A robot's elbow needs a hard stop in case the controller lets it run past its range. A post on the moving elbow carries a urethane sleeve, which strikes the side of the upper arm.

Requirements, measured from the elbow casing's milled face:

- The post stands 126 mm from the elbow axis, parallel to it.
- Casing (cast aluminium): flat of 58 mm diameter, with a 30 H7 bore 20.5 mm deep. A 13.5 mm hole runs on through the remaining 15.5 mm of wall to the far side, which is spot-faced 24 mm across and which a spanner can reach.
- Sleeve: 24 mm bore, 48 outside, 32 long. Its middle must stand 66 mm off the face. It is crushed in a crash and must then be easy to change.
- Elbow drive's peak torque: 1,029 N m.
- Upper arm: the side that the sleeve strikes is flat, and its plane lies 77 mm from the elbow axis.
- The post rides on the arm, so mass counts.
- 300 a year.

The arm's side pushes square to itself, not along the post's path. At the touch the post's middle is 77 + 24 = 101 mm from the elbow axis, measured square to that side, so the force has a lever of √(126² − 101²) = 75 mm. There 1,029 N m becomes 13.7 kN on the sleeve, 66 mm off the casing. That is 900 N m at the foot, so the post is a cantilever and should taper.

It is turned in one piece from 7075. Steel would do, but weighs 0.8 kg instead of 0.3. A 30 mm spigot, 20 long, takes the side force in the bore. A 56 mm foot spreads the moment: the M12 screw from behind sees about 900 / 0.028 = 32 kN. Its bare 18 mm head would press on the cast aluminium with some 290 MPa and sink in, so a hardened washer, 24 mm across and 2.5 thick, goes under it and fills the spot face; that leaves about 100 MPa. The screw's thread in the post runs 28 mm deep, through the spigot into the foot, as aluminium wants a long hold; with the washer, an M12 × 40 screw fills 21.5 mm of it.

From the foot a cone falls to 32 mm at 50 mm height. There the 24 mm stem begins, and its shoulder seats the sleeve. The stem's root is the weakest place: 13.7 kN × 16 mm on 24 mm diameter gives 161 MPa, far below the alloy's yield. An M6 thread in the free end holds a washer, so the sleeve changes with one screw.

The model, in build123d:

```python
"""Stop post."""

import math
from collections import namedtuple
from build123d import *

LEAD_IN = 0.5
DRILL_POINT = 140
PLAY = 0.04
PITCH = {2.5: 0.45, 3: 0.5, 4: 0.7, 5: 0.8, 6: 1, 8: 1.25, 10: 1.5, 12: 1.75, 16: 2}
CENTRE = (0, 0)


def grid(wide, high, about=CENTRE):
    return [(about[0] + a * wide / 2, about[1] + b * high / 2) for a, b in ((-1, -1), (1, -1), (1, 1), (-1, 1))]


def span(u0, u1, v0, v1):
    return [(u0, v0), (u1, v0), (u1, v1), (u0, v1)]


J3_BUFFER = (24, 48, 32)
POST_SPIGOT = (30, 20)
POST_FOOT = (56, 4)
POST_NECK = (32, 50)
Facing = namedtuple("Facing", "side level")
Seat = namedtuple("Seat", "side level d depth at fit open ground", defaults=(CENTRE, False, 0, False))  # round recess; a fit is H7 with a lead-in; open: the hole that is there before
Pocket = namedtuple("Pocket", "side level corners radius depth")
Step = namedtuple("Step", "side level out wall depth")  # right across a block: all that lies beyond the wall, toward the side named out
Spigot = namedtuple("Spigot", "side level d outer depth at")
Undercut = namedtuple("Undercut", "side level d wide bore")  # a back face, cut through a bore
Ramp = namedtuple("Ramp", "side level start end depth")  # the straight track of a 60 degree chamfer mill
Blend = namedtuple("Blend", "side level x radius half hollow")  # a radius along z between a face and the end wall at x, behind it; it is traced with a ball mill
Holes = namedtuple("Holes", "side level points d depth kind frame pitch", defaults=("drill", Location(), None))  # drill, flat, ream, tap, sink, or fine: a thread in a bore that is there
Round = namedtuple("Round", "outer inner edge grooves", defaults=((), LEAD_IN, ()))  # (diameter, z) rows; grooves: (root, from, to)


def spot(side, level, at=CENTRE):
    point = list(at[:2])
    point.insert("xyz".index(side[1]), level)
    return Vector(*point)


def sign(side):
    return 1 if side[0] == "+" else -1


def plane(side, level=0, at=CENTRE):
    return Plane(spot(side, level, at), (0, 1, 0) if side[1] == "x" else (1, 0, 0), spot(side, sign(side)))


def on(side, level, at=CENTRE, turn=0):
    """The place of a piece whose z axis stands out of that side."""
    return plane(side, level, at).location * Rot(0, 0, turn)


def rounded(corners, radius):
    """Start, middle, end and centre of the arc at each corner; a corner may name its own radius."""
    arcs = []
    for before, (u, v, *own), after in zip([corners[-1], *corners], corners, [*corners[1:], corners[0]]):
        p, r = Vector(u, v), own[0] if own else radius
        a, b = (Vector(*before[:2]) - p).normalized(), (Vector(*after[:2]) - p).normalized()
        if r == 0:
            arcs.append([(u, v)] * 4)
            continue
        half, inward = math.acos(a.dot(b)) / 2, (a + b).normalized()
        centre = p + inward * (r / math.sin(half))
        arcs.append([(q.X, q.Y) for q in (p + a * (r / math.tan(half)), centre - inward * r, p + b * (r / math.tan(half)), centre)])
    return arcs


def sketch(side, level, corners, radius=0):
    """A polygon with round corners that faces that side."""
    arcs, edges = [[spot(side, level, q) for q in arc] for arc in rounded(corners, radius)], []
    for (start, middle, end, _), following in zip(arcs, [*arcs[1:], arcs[0]]):
        if (end - start).length > 1e-6:
            edges.append(Edge.make_three_point_arc(start, middle, end))
        if (following[0] - end).length > 1e-6:
            edges.append(Edge.make_line(end, following[0]))
    face = Face(Wire(edges))
    return face if face.normal_at().dot(spot(side, sign(side))) > 0 else -face


def prism(axis, start, end, corners, radius=0):
    return Solid.extrude(sketch("+" + axis, start, corners, radius), spot("+" + axis, end - start))


def rod(axis, start, end, d, at=CENTRE, end_d=None):
    base = plane(("+" if end > start else "-") + axis, start, at)
    return Solid.make_cone(d / 2, end_d / 2, abs(end - start), base) if end_d is not None else Solid.make_cylinder(d / 2, abs(end - start), base)


def spun(rows):
    """A body of revolution about z from a closed list of (diameter, z)."""
    points = [(d / 2, 0, z) for (d, z), before in zip(rows, [rows[-1], *rows]) if (d, z) != before]
    return Solid.revolve(Face(Wire.make_polygon(points)), 360, Axis.Z)


def steps(start, *lands):
    """(diameter, z) rows from lands (diameter, end) and cones (diameter, diameter, end)."""
    rows = []
    for *d, end in lands:
        rows += [row for row in ((d[0], start), (d[-1], end)) if row not in rows[-1:]]
        start = end
    return rows


def chamfered(rows, edge, outside):
    """The rows with a lead-in at both ends and at each square edge that stands out."""
    way, out = (1 if outside else -1), []
    ends = [(rows[0][0] - way * 99, rows[0][1]), *rows, (rows[-1][0] - way * 99, rows[-1][1])]
    for (d0, z0), (d, z), (d1, z1) in zip(ends, rows, ends[2:]):
        if edge and z0 == z and d1 == d and way * (d - d0) > 0:
            c = min(edge, abs(d - d0) / 4)
            out += [(d - way * 2 * c, z), (d, z + c)]
        elif edge and z1 == z and d0 == d and way * (d - d1) > 0:
            c = min(edge, abs(d - d1) / 4)
            out += [(d, z - c), (d - way * 2 * c, z)]
        else:
            out.append((d, z))
    return out


def turned(shape):
    inner = chamfered(shape.inner, shape.edge, False) if shape.inner else [(0, shape.outer[0][1]), (0, shape.outer[-1][1])]
    body = spun(chamfered(shape.outer, shape.edge, True) + inner[::-1])
    return body.cut(*[spun(span(root, 400, a, b)) for root, a, b in shape.grooves]) if shape.grooves else body


def hole_rows(cut):
    d, depth = cut.d, cut.depth
    point = 1 / math.tan(math.radians(DRILL_POINT / 2)) / 2
    if cut.kind == "tap":
        pitch = cut.pitch or PITCH[d]
        core, drilled = round(d - pitch + 0.01, 1), depth + 2 * pitch
        return [(0, 0), (d, 0), (d, -depth), (core, -depth), (core, -drilled), (0, -drilled - core * point)]
    if cut.kind == "ream":
        return [(0, 0), (d, 0), (d, -depth), (d - 0.2, -depth), (d - 0.2, -depth - 1), (0, -depth - 1 - (d - 0.2) * point)]
    if cut.kind == "sink":
        return [(0, 0), (d, 0), (0, -d / 2)]
    return [(0, 0), (d, 0), (d, -depth), (0, -depth - d * point * (cut.kind == "drill"))]


def cutters(cut):
    """The solids that a machined feature takes away."""
    axis, way = cut.side[1], sign(cut.side)
    if isinstance(cut, Facing):
        return [prism(axis, cut.level, cut.level + way * 100, grid(2600, 2600))]
    if isinstance(cut, Pocket):
        return [prism(axis, cut.level, cut.level - way * cut.depth, cut.corners, cut.radius)]
    if isinstance(cut, Step):
        return [prism(axis, cut.level, cut.level - way * cut.depth, grid(2600, 2600)) & cutters(Facing(cut.out, cut.wall))[0]]
    if isinstance(cut, Seat):
        lead = LEAD_IN * cut.fit
        return [on(cut.side, cut.level, cut.at) * spun([(0, 0), (cut.d + 2 * lead, 0), (cut.d, -lead), (cut.d, -cut.depth), (0, -cut.depth)])]
    if isinstance(cut, Spigot):
        return [on(cut.side, cut.level, cut.at) * spun(span(cut.d, cut.outer, -cut.depth, 0))]
    if isinstance(cut, Undercut):
        return [rod(axis, cut.level, cut.level - way * cut.wide, cut.d)]
    if isinstance(cut, Ramp):
        wide, ends = cut.depth * math.tan(math.radians(30)), [spot(cut.side, cut.level, at) for at in (cut.start, cut.end)]
        across = (ends[1] - ends[0]).cross(spot(cut.side, 1)).normalized() * wide
        vee = Face(Wire.make_polygon([ends[0] - across, ends[0] + across, ends[0] - spot(cut.side, way * cut.depth)]))
        return [Solid.extrude(vee, ends[1] - ends[0]).fuse(*[rod(axis, cut.level, cut.level - way * cut.depth, 2 * wide, at, 0) for at in (cut.start, cut.end)])]
    if isinstance(cut, Blend):
        x, y, r = cut.x, cut.level, cut.radius
        if cut.hollow:
            return [prism("z", -cut.half, cut.half, [(x, y, r), (x + r + 10, y), (x + r + 10, y + way * (r + 1)), (x, y + way * (r + 1))])]
        return [prism("z", -cut.half, cut.half, [(x, y, r), (x + r, y), (x + r, y + way), (x - 10, y + way), (x - 10, y - way * r), (x, y - way * r)])]
    return [cut.frame * on(cut.side, cut.level, at) * spun(hole_rows(cut)) for at in cut.points]


def machine(cuts):
    """Cuts the features, one after the other, from the part being built."""
    for cut in cuts:
        add(cutters(cut), mode=Mode.SUBTRACT, clean=False)


POST_END = POST_NECK[1] + J3_BUFFER[2]
STOP_POST = Round(steps(-POST_SPIGOT[1], (POST_SPIGOT[0] - PLAY, 0), POST_FOOT, (POST_FOOT[0], *POST_NECK), (J3_BUFFER[0], POST_END)))
# The M12 screw from behind bears on the casing through a hardened washer, 24 across and 2.5 thick
STOP_POST_ENDS = [Holes("-z", -POST_SPIGOT[1], [CENTRE], 12, 28, "tap"), Holes("+z", POST_END, [CENTRE], 6, 16, "tap")]

with BuildPart() as post:
    add(turned(STOP_POST))
    machine(STOP_POST_ENDS)

result = post.part
```
